- In each wrist of a robot arm, two bundles of thin wires must be tied down above the circuit board, so that their twist and tug never reach the plugs.
- Datum: the joint's axis and the board's top face; x points toward the housing's side port.
- Supports: two hexagon posts, 5 mm across flats, at x 18.5, y ±32.0 mm. Their tops are 15 mm above the board and take M3 studs.
- First bundle: goes down a tube on the axis. Second bundle: goes down a notch in the board's edge at x 30, y -21.5 mm.
- Obstacles: an encoder hub on the axis, 10.7 mm high; a solenoid 13 mm across at x 0, y 24 mm, whose top button a finger must reach.
- Housing wall: 83 mm across inside.
- Load: a few newtons. Number: 15,000 a year.

The posts stand either side of the wires, so a straight bar between them is the shortest support. It is 8 mm wide and 72 mm long, blanked from 1.5 mm 5052-H32 sheet, with a 3.2 mm hole over each post. Its ends are rounded about the posts and stay 0.5 mm inside the housing's wall.

Two tongues reach from the bar toward the axis, one level with the tube and one level with the notch. Each has a neck 4 mm wide and a head 8 mm wide. A cable tie goes round the neck, and the head keeps it from slipping off. The first tie then sits about 12 mm from the axis, close to where the wires turn down.

The bar's edge is 14.5 mm from the axis, so it leaves the solenoid's button free. There are no bends: one stroke of a compound die finishes the bracket.

The part in CadQuery (millimetres):

```python
"""Small cable bracket. x and y are measured from the joint's axis; z = 0 is the bracket's underside, on the posts 15 mm above the board."""

from math import cos, radians, sin
import cadquery as cq

BRACKET = 1.5
BRACKET_BAR = 8
TONGUE = 11

r = 45
post_angles = (60, -60)
notch = (30, -21.5)


def polar(r, angle):
    return r * cos(radians(angle)), r * sin(radians(angle))


posts = [polar(r - 8, angle) for angle in post_angles]
x, y = posts[0]
w = BRACKET_BAR / 2
middles = [(0, 0), (0, notch[1])]

# A bar between the two front posts, with a T-ended tongue for each cable tie.
bar = cq.Workplane("XY").center(x, 0).slot2D(2 * y + BRACKET_BAR, BRACKET_BAR, 90).extrude(BRACKET)
stems = (
    cq.Workplane("XY", origin=(x - TONGUE / 2, 0, 0))
    .pushPoints(middles)
    .rect(TONGUE, 4)
    .extrude(BRACKET)
)
heads = (
    cq.Workplane("XY", origin=(x - TONGUE + 1.25, 0, 0))
    .pushPoints(middles)
    .rect(2.5, 8)
    .extrude(BRACKET)
)

piece = (
    bar.union(stems)
    .union(heads)
    .edges("|Z")
    .edges(cq.selectors.BoxSelector((x - TONGUE - 1, notch[1] - 5, -1), (x - w + 0.5, 5, BRACKET + 1)))
    .fillet(0.8)
)
piece = piece.cut(cq.Workplane("XY").pushPoints(posts).circle(3.2 / 2).extrude(BRACKET))

result = piece
```
